- Combustion gas, mostly oxygen, leaves a furnace at 440 °C and up to 6 L/min. This part cools it before a plastic line that bears 200 °C.
- The gas must not fall to its dew point, 34 °C, so the part may not be cooled by room air alone.
- Heat can go into a warm aluminium plate, 16 mm thick and 194 mm long, whose left edge is free.
- From the plate's top face: the hot line arrives from the rear, 13 mm up, in 1/8 inch steel tube with an M5 fitting. The outgoing line also leaves to the rear, by an M5 fitting.
- Pressure is up to 0.12 MPa.
- One per instrument, 150 a year.

About 37 W must leave the gas: 0.0045 mol/s × 31 J/(mol K) × 265 K. A coil in the draught could do it, but might chill the gas below 34 °C. A block on the plate's edge stays as warm as the plate.

It is milled from 6061, 110 long, 16 thick and 38 high, and bears on the full 16 mm edge under two M4 screws. Two 4.2 mm passages run lengthwise, 13 mm above and 1 mm below the plate's top, and a cross hole near the front joins them. The gas so runs 100 mm forward and 100 mm back, and both lines connect at the rear.

The passages are drilled from both ends, because 4.2 mm is slender for 110 mm. It is also the core size of M5, so each mouth is simply tapped. Two front mouths and the cross hole get screw plugs. Cutting oil left in a passage could catch fire in oxygen at 440 °C, so before the plugs go in, the passages are deburred at the cross hole and in the middle, where the drills meet, and the block is degreased and dried as for oxygen service. Plugs and fittings go in without oil or grease. A comment in the program says so; the plugs are bought pieces and are not drawn in it. I expect about 175 °C at the outlet, to be tested.

The part in build123d (millimetres):

```python
"""Gas cooler. The gas runs to and fro in it and gives its heat to the warm plate that it is screwed to, which stays over the dew point: 6 L/min should fall from 440 to about 175 C.
z = 0 is the plate's top; the plate lies toward +X, and the rear is +Y."""

from build123d import *

X, Y, Z = Vector(1, 0, 0), Vector(0, 1, 0), Vector(0, 0, 1)
ADD, CUT = Mode.ADD, Mode.SUBTRACT
PITCH = {3: 0.5, 4: 0.7, 5: 0.8, 6: 1, 8: 1.25, 10: 1.5, 12: 1}  # ISO metric threads; M12 is fine
CLEAR = {3: 3.4, 4: 4.5, 5: 5.5, 6: 6.6, 8: 9}  # ISO 273 clearance holes


def seats(up, points, across=None):
    """Places of screws, holes or ports, whose heads or mouths look along up."""
    return [Plane(p, across or (Y if abs(Vector(up).X) > 0.9 else X), up).location for p in points]


def seat(up, *point, across=None):
    return seats(up, [point], across)[0]


def both(v):
    return (-v, v)


PLATE_T = 16
OUTLET_BOSS = 30
SPOT_DEEP = 1.2
OUTLET_PORT = seat(Y, 0, OUTLET_BOSS / 2 - SPOT_DEEP, 13)
COOLER_T = 16
COOLER_L = 110
COOLER_TOP = 22
COOLER_PASSES = (OUTLET_PORT.position.Z, -1)
COOLER_PORTS, COOLER_ENDS = (seats(Y * s, [(0, s * COOLER_L / 2, z) for z in COOLER_PASSES]) for s in (1, -1))  # in and out; plugged
COOLER_LINK, COOLER_SCREWS = seat(Z, 0, 10 - COOLER_L / 2, COOLER_TOP), seats(-X, [(-COOLER_T / 2, y, -9) for y in both(30)])


def block(x0, x1, y0, y1, z0, z1, mode=ADD, r=0):
    with BuildSketch(Plane.XY.offset(z0)) as outline:
        with Locations(((x0 + x1) / 2, (y0 + y1) / 2)):
            RectangleRounded(x1 - x0, y1 - y0, r) if r else Rectangle(x1 - x0, y1 - y0)
    extrude(outline.sketch, z1 - z0, mode=mode)


def turned(*profile, mode=ADD):
    """A body of revolution about z through (diameter, z) corners."""
    with BuildSketch(Plane.XZ) as half:
        Polygon(*[(d / 2, z) for d, z in profile], align=None)
    revolve(half.sketch, Axis.Z, mode=mode)


def sink(places, *profile):
    """Cuts a hole of (diameter, depth) corners under each place."""
    with BuildPart(mode=Mode.PRIVATE) as tool:
        turned((0, 0), *[(d, -deep) for d, deep in profile])
    with Locations(*places):
        add(tool.part, mode=CUT)


def drill(places, d, depth, blind=False):
    sink(places, (d, 0), (d, depth), (0, depth + 0.3 * d * blind))


def tap(places, d, depth, blind=False):
    """A blind thread is drilled three pitches deeper."""
    core, deep = d - PITCH[d], depth + 3 * PITCH[d]
    sink(places, (d, 0), (d, depth), *([(core, depth), (core, deep), (0, deep + 0.3 * core)] if blind else [(0, depth)]))


def port(places, reach, d=2.5):
    """An M5 gas port and the passage behind it."""
    tap(places, 5, 5, blind=True)
    drill(places, d, reach, blind=True)


with BuildPart() as cooler:
    block(*both(COOLER_T / 2), *both(COOLER_L / 2), -PLATE_T, COOLER_TOP)
    # For hot oxygen: deburr where the holes meet, then degrease and dry as for oxygen service; only then fit plugs and fittings, without oil or grease
    port(COOLER_PORTS + COOLER_ENDS, COOLER_L / 2 + 1, 4.2)
    port([COOLER_LINK], COOLER_TOP - COOLER_PASSES[1] + 1, 4.2)
    drill(COOLER_SCREWS, CLEAR[4], COOLER_T)

result = cooler.part
```
